Inside a position sensor's gearbox, one double gear links two others that share an axis 6.3 mm from its own. Take the fixed boss under it as z = 0. The input is a 15-tooth pinion, shift +0.2, from z 2.35 to 3.85, to be reduced 1.8 to 1. The output is a 32-tooth wheel, shift -0.35, 10 mm across, from z 0.25 to 2.05, to be reduced 3.2 to 1. Both are acetal, module 0.3, 20°. The gear turns on a fixed steel pin, 1.2 mm, below a lid at z 4.15. Each mesh may have 0.03 mm of backlash, since play shows up as error in the winch's line. The input mesh's backlash is to come off this gear; the output wheel already has its own. Torque at the output wheel reaches 30 mN m when its clutch slips. We need 15,000 a year.

Two ratios on one pin give a 27-tooth wheel above a 10-tooth pinion. Shifts of -0.2 and +0.35 answer those of the mating gears, so both meshes keep 6.3 mm centres.

The pinion is 2.3 mm high. That keeps the wheel at least 0.25 mm above the output wheel, which it overlaps in plan. The wheel is 1.5 mm high, as wide as its driver. The whole gear is 3.8 mm tall and has 0.35 mm of free height under the lid.

When the clutch slips, a tooth sees 30 mN m / 4.8 mm = 6 N, and in normal running far less. Acetal does for that, and one moulding replaces two pressed gears. The pinion's tips, 3.8 mm, lie well inside the wheel's roots, so both rows draw out of the same half of the mould.

The bore is milled to 1.22 mm after moulding. That leaves 0.02 mm of play on the pin, because here looseness counts as much as backlash.

CAD program (CadQuery, mm):

```python
"""Idler gear."""

from math import acos, cos, degrees, radians, sin, tan
import cadquery as cq


class Gear:
    def __init__(self, module, teeth, shift, backlash, angle=20):
        self.module = module
        self.teeth = teeth
        self.shift = shift
        self.backlash = backlash
        self.angle = angle


FEEDBACK_PLAY = 0.03  # the whole backlash of a mesh, taken off the wheel
IDLER_WHEEL = Gear(0.3, 27, -0.2, FEEDBACK_PLAY)
IDLER_PINION = Gear(0.3, 10, 0.35, 0)


def tip_d(gear):
    return gear.module * (gear.teeth + 2 + 2 * gear.shift)


def root_d(gear):
    return gear.module * (gear.teeth - 2.5 + 2 * gear.shift)


CLOSE = 0.02
IDLER_PIN_D = 1.2
Z_IDLER = 14.6
Z_HIGH_MESH = 16.9
SMALL_GEAR_H = 1.5


def level(z):
    return cq.Workplane("XY", origin=(0, 0, z))


def teeth(gear, z=0, grow=0):
    """Involute outline at height z, with a tooth on +x; grow widens it all round for a socket."""
    pitch_r, angle = gear.module * gear.teeth / 2, radians(gear.angle)
    base_r, root_r, tip_r = pitch_r * cos(angle), root_d(gear) / 2 + grow, tip_d(gear) / 2 + grow
    thickness = gear.module * (radians(90) + 2 * gear.shift * tan(angle)) - gear.backlash + 2 * grow

    def half_angle(r):
        roll = acos(min(base_r / r, 1))
        return degrees(thickness / (2 * pitch_r) + tan(angle) - angle - tan(roll) + roll)

    def point(r, turn):
        return r * cos(radians(turn)), r * sin(radians(turn))

    flank = [root_r + (tip_r - root_r) * k / 5 for k in range(6)]
    step = 360 / gear.teeth
    outline = level(z).moveTo(*point(root_r, -half_angle(root_r)))
    for k in range(gear.teeth):
        turn = k * step
        rising = [point(r, turn - half_angle(r)) for r in flank]
        falling = [point(r, turn + half_angle(r)) for r in reversed(flank)]
        outline = (
            outline.spline(rising[1:], includeCurrent=True)
            .threePointArc(point(tip_r, turn), falling[0])
            .spline(falling[1:], includeCurrent=True)
            .threePointArc(point(root_r, turn + step / 2), point(root_r, turn + step - half_angle(root_r)))
        )
    return outline.close()


step = Z_HIGH_MESH - Z_IDLER
idler = (
    teeth(IDLER_PINION)
    .extrude(step)
    .union(teeth(IDLER_WHEEL, step).extrude(SMALL_GEAR_H))
    .faces(">Z")
    .workplane(origin=(0, 0, 0))
    .hole(IDLER_PIN_D + CLOSE)
)

result = idler
```
